The pin carries one end of a rod that keeps a robot's gripper level. It stands out from one side of a casting, with no support at its far end. Start from the casting's face: a 40 mm bore, 32 mm deep, and four M8 threads on a 71 mm circle, in a boss at least 100 mm across. The rod's eye is 56 mm wide and begins 12 mm out. In it are two tapered bearings, 40 x 68 x 19; their inner rings lie at 20 to 39 and 45 to 64 mm, and a seal runs on a 50 mm diameter at 12 to 19. A washer with one M12 screw clamps the rings, through shims about 1 mm thick against the pin's end. The rod pulls with about 4 kN in use and may reach 30 kN in an emergency stop, at 40 mm from the face. Four a robot, 480 a year.

A pin held at one end bends most at the casting's face: 30,000 N x 40 mm on a 40 mm section is 191 MPa. Quenched and tempered 42CrMo4 bears that with a wide margin, also when it reverses. The pin is turned from both ends; pilot, seal land and journal are then ground in one set-up, so that the rod's centre stays true to the bore.

The pilot is 31 mm long, just short of the bore's depth. A flange 94 across and 10 thick fits on the boss and takes four countersunk M8 screws, whose heads stay out of the 2 mm gap to the eye. The 50 mm land carries the seal and ends at 20 mm, as the shoulder for the first bearing. The 40 mm journal stops at 63, so the washer reaches the outer bearing's inner ring before the pin, and the shims set the preload. An M12 thread, 24 deep, takes its screw.

CAD program (build123d, mm):

```python
"""Level pin."""

from dataclasses import dataclass
from math import cos, hypot, radians, sin, tan
from build123d import *

UP = (0, 0, 1)
NORTH = (0, 1, 0)
EAST = (1, 0, 0)
PORT = 9.73  # G1/8
PITCH = {3: 0.5, 4: 0.7, 5: 0.8, 6: 1, 8: 1.25, PORT: 0.907, 10: 1.5, 12: 1.75, 16: 2, 20: 2.5, 24: 3}
CLEAR = {3: 3.4, 4: 4.5, 5: 5.5, 6: 6.6, 8: 9, 10: 11, 12: 13.5, 16: 17.5, 24: 26}
SINK = 2.24  # ISO 10642 head, in thread diameters
SLIP = 0.03  # taken off the diameters of the pilot and the seal's land; the journal loses half of it


def face(x, y, z, way):
    return Plane((x, y, z), x_dir=NORTH if way[0] else EAST, z_dir=way)


def polar(r, angle):
    return r * cos(radians(angle)), r * sin(radians(angle))


def ring(pcd, count, start=None):
    return [polar(pcd / 2, (180 / count if start is None else start) + 360 * k / count) for k in range(count)]


@dataclass(frozen=True)
class Holes:
    """Equal holes in a face. kind: drilled, tapped, reamed, bored or milled. head: (d, depth) of a counterbore, or (d,) of a countersink.
    wall: how far the tap drill runs on through."""
    face: Plane
    d: float
    depth: float
    kind: str = "drilled"
    at: list = ((0, 0),)
    head: tuple = ()
    through: bool = False
    wall: float = 0

    def places(self, lift=0):
        return [self.face.location * Pos(x, y, lift) for x, y in self.at]

    def threads(self):
        return [{"male": False, "d": self.d, "pitch": PITCH[self.d], "from": tuple(a.position), "to": tuple(b.position)}
                for a, b in zip(self.places(), self.places(-self.depth))]


def tapped(on, at, m, depth, through=False):
    return Holes(on, m, depth, "tapped", at, through=through)


def clearance(on, at, m, depth, head=()):
    return Holes(on, CLEAR[m], depth, "drilled", at, head, True)


LEVEL_BEARING = (40, 68, 19)
LEVEL_SEAL = (50, 68, 7)
SHIM_T = 1
LEVEL_PIN_AT = ring(71, 4)
LEVEL_FLANGE = 10
EYE_W = 56
EYE_GAP = 2
LEVEL_CAP_SEAT = 23


def chamfered(profile):
    """The corners of a turned profile; a corner (r, z, c) is broken by c."""
    points = []
    for k, (r, z, *c) in enumerate(profile):
        for other in (profile[k - 1], profile[(k + 1) % len(profile)]) if c else ():
            step = c[0] / hypot(other[0] - r, other[1] - z)
            points.append((r + (other[0] - r) * step, z + (other[1] - z) * step))
        points += [] if c else [(r, z)]
    return points


def turned(profile):
    with BuildPart() as part:
        with BuildSketch(Plane.XZ):
            Polygon(*chamfered(profile), align=None)
        revolve()
    return part.part


def hole_profile(h):
    r, lead = h.d / 2, {"bored": 1, "reamed": 0.5}.get(h.kind, 0)
    mouth = [(r + lead, 0), (r, -lead)] if lead else [(r, 0)]
    if len(h.head) == 2:
        mouth = [(h.head[0] / 2, 0), (h.head[0] / 2, -h.head[1]), (r, -h.head[1])]
    elif h.head:
        mouth = [(h.head[0] / 2, 0), (r, r - h.head[0] / 2)]
    depth = h.depth + h.through
    floor = [(r, -depth), (0, -depth)]
    if h.kind == "tapped" and not h.through:
        core, (end, tip) = r - PITCH[h.d] / 2, (-h.wall - 1, 31) if h.wall else (-depth - 3 * PITCH[h.d], 20)
        floor = [(r, -depth), (core, -depth), (core, end), (0, end - core * tan(radians(tip)))]
    elif h.kind == "reamed" and not h.through:
        floor = [(r, -depth), (0, -depth - r * tan(radians(31)))]
    return [(0, 0), *mouth, *floor]


def drill(*patterns):
    """Cuts holes in the part that is being built."""
    add([place * shape for h in patterns for shape in [turned(hole_profile(h))] for place in h.places()], mode=Mode.SUBTRACT)


def turned_piece(profile, *holes):
    with BuildPart() as part:
        add(turned(profile))
        if holes:
            drill(*holes)
    return part.part


def radii(bearing, seal):
    """Radii of the journal and of the land under the seal."""
    return (bearing[0] - SLIP / 2) / 2, (seal[0] - SLIP) / 2


def level_pin_profile():
    journal, land = radii(LEVEL_BEARING, LEVEL_SEAL)
    pilot, step = (LEVEL_BEARING[0] - SLIP) / 2, LEVEL_FLANGE + EYE_GAP + LEVEL_SEAL[2] + 1
    return [(0, -31), (pilot, -31, 1), (pilot, 0), (47, 0, 0.5), (47, LEVEL_FLANGE, 0.5), (land, LEVEL_FLANGE), (land, step, 1.5), (journal, step), (journal, LEVEL_END, 1), (0, LEVEL_END)]


LEVEL_END = LEVEL_FLANGE + EYE_GAP + EYE_W - LEVEL_CAP_SEAT + LEVEL_BEARING[2] - SHIM_T
LEVEL_PIN = level_pin_profile()
CENTRE = [(0, 0)]
LEVEL_PIN_HOLES = [clearance(face(0, 0, LEVEL_FLANGE, UP), LEVEL_PIN_AT, 8, LEVEL_FLANGE, (SINK * 8,)), tapped(face(0, 0, LEVEL_END, UP), CENTRE, 12, 24)]

result = turned_piece(LEVEL_PIN, *LEVEL_PIN_HOLES)
```
